At the end of its stroke an air cylinder's piston must be slowed by trapped air. Your part is the front plunger that closes off the air's main way out.

It sits on the piston rod's 10 mm neck, between a shoulder 11.9 mm across and the piston's front face, and a nut clamps the stack with about 5 kN. The shoulder will be placed to suit your length. The piston's face has a recess with a 13.1 mm mouth, holding a small O-ring that your part must shut in.

Measured from the face where the piston stops, the cylinder's head has a pocket 16.5 mm wide and 24 mm deep. A greased O-ring of 16 mm bore lies 3.5 mm inside it. The plunger enters that ring at 200 mm/s on every stroke, half a million times a year, in damp air. We make 60 cylinders a year.

The ring's bore fixes the outside at 16 mm and the rod's neck the inside at 10.05 mm. The length and the entry are free.

At 16 mm long the sleeve stays 8 mm short of the pocket's floor. Its tip tapers to 14 mm over the last 3 mm, so it opens the O-ring gradually instead of cutting it. The full diameter is in the ring for the last 16 - 3 - 3.5 = 9.5 mm of the stroke, and that is the cushion's length.

Brass C360 turns cleanly to the smooth surface that a seal wants, and doesn't rust in damp air. The clamp load passes through the narrow ring between the 11.9 mm shoulder and the bore, about 32 mm², so the pressure there is 5,000 / 32 = 155 MPa, which half-hard brass bears. The plain rear face covers the piston's recess. The sleeve is turned, reamed, parted off and faced to length.

The part in CadQuery (millimetres):

```python
"""Cushion sleeve."""

import cadquery as cq

CUSHION_D = 16
CUSHION_SLEEVE_L = 16
CUSHION_TAPER = (1, 3)
NECK_D = 10


def turned(profile):
    """Revolves a half section of (diameter, z) about z."""
    return (
        cq.Workplane("XZ")
        .polyline([(d / 2, z) for d, z in profile])
        .close()
        .revolve(360, (0, 0), (0, 1))
    )


NECK_BORE = NECK_D + 0.05


def cushion_outside(length):
    """A plunger whose tapered tip, at +z, leads into the cushion seal."""
    return [(CUSHION_D, 0), (CUSHION_D, length - CUSHION_TAPER[1]), (CUSHION_D - 2 * CUSHION_TAPER[0], length)]


result = turned([(NECK_BORE, 0), *cushion_outside(CUSHION_SLEEVE_L), (NECK_BORE, CUSHION_SLEEVE_L)])
```
